Behind the glass of an auto-darkening welding filter, stray light must not get round the edge to the eye, and the glass must be kept pressed forward without cracking. This part does both, once in each cartridge, 100,000 a year.

Datum: centre of the viewing window, seen from the eye side.

- Glass: 97 x 37 mm, centred on the datum.
- Back cover: flat, with a 90 x 34 mm window on the same centre. It closes 1.0 mm behind the glass and is glued in that position.
- Nothing may stand in the window.
- Neighbours in that gap: a case wall 19 mm below the datum, two coin cells whose lower edges are 20.25 mm above it, centred 47.3 mm to each side and reaching 0.2 mm into the gap, the body of a control 22 mm above it, and locating lips 48.5 mm to each side.
- It must stay in place while the cover is put on.
- Closed in for life; only its inner edge meets damp air from the face.

A soft closed ring seals all round and spreads its push over the glass. Self-adhesive foam sticks to the glass before the cover goes on, and a steel-rule die cuts it from strip.

The foam is 1.5 mm thick and the gap 1.0 mm, so the cover squeezes it by a third. Foam of 1 mm would only fill the gap, with no push on the glass.

The inner outline is the window's, 90 x 34 mm. The bars are 3 mm wide at the top and sides. Below, the case wall leaves 2 mm, so that bar is 1.8 mm wide with 0.2 mm of play; it is the delicate one to cut and handle. Above and below, only 1.5 mm of the width bears on glass, since the glass ends there. At the sides all 3 mm do. The corners have a 0.5 mm radius.

CAD program (CadQuery, mm):

```python
"""Foam gasket. Presses the glass forward, and seals the window on the eye side all round."""

import cadquery as cq

CASE_H = 51
CASE_WALL = 1
VIEW_W, VIEW_H, VIEW_Z = 90, 34, -5.5
GASKET_W, GASKET_T, GASKET_R = 3, 1.5, 0.5  # foam, drawn free; the case back squeezes it by a third
CASE_PLAY = 0.2  # between the lower bar and the case wall


def both_sides(points):
    return [*points, *((-x, y) for x, y in reversed(points))]


def gasket_corners():
    """Outer and inner outline; the lower bar is as wide as the case allows."""
    x, z, foot = VIEW_W / 2, VIEW_H / 2, CASE_WALL + CASE_PLAY - CASE_H / 2 - VIEW_Z
    return both_sides([(x + GASKET_W, foot), (x + GASKET_W, z + GASKET_W)]), both_sides([(x, -z), (x, z)])


outer, inner = gasket_corners()
gasket = (
    cq.Workplane("XY")
    .polyline(outer).close()
    .polyline(inner).close()
    .extrude(GASKET_T)
    .edges("|Z").fillet(GASKET_R)
)

result = gasket
```
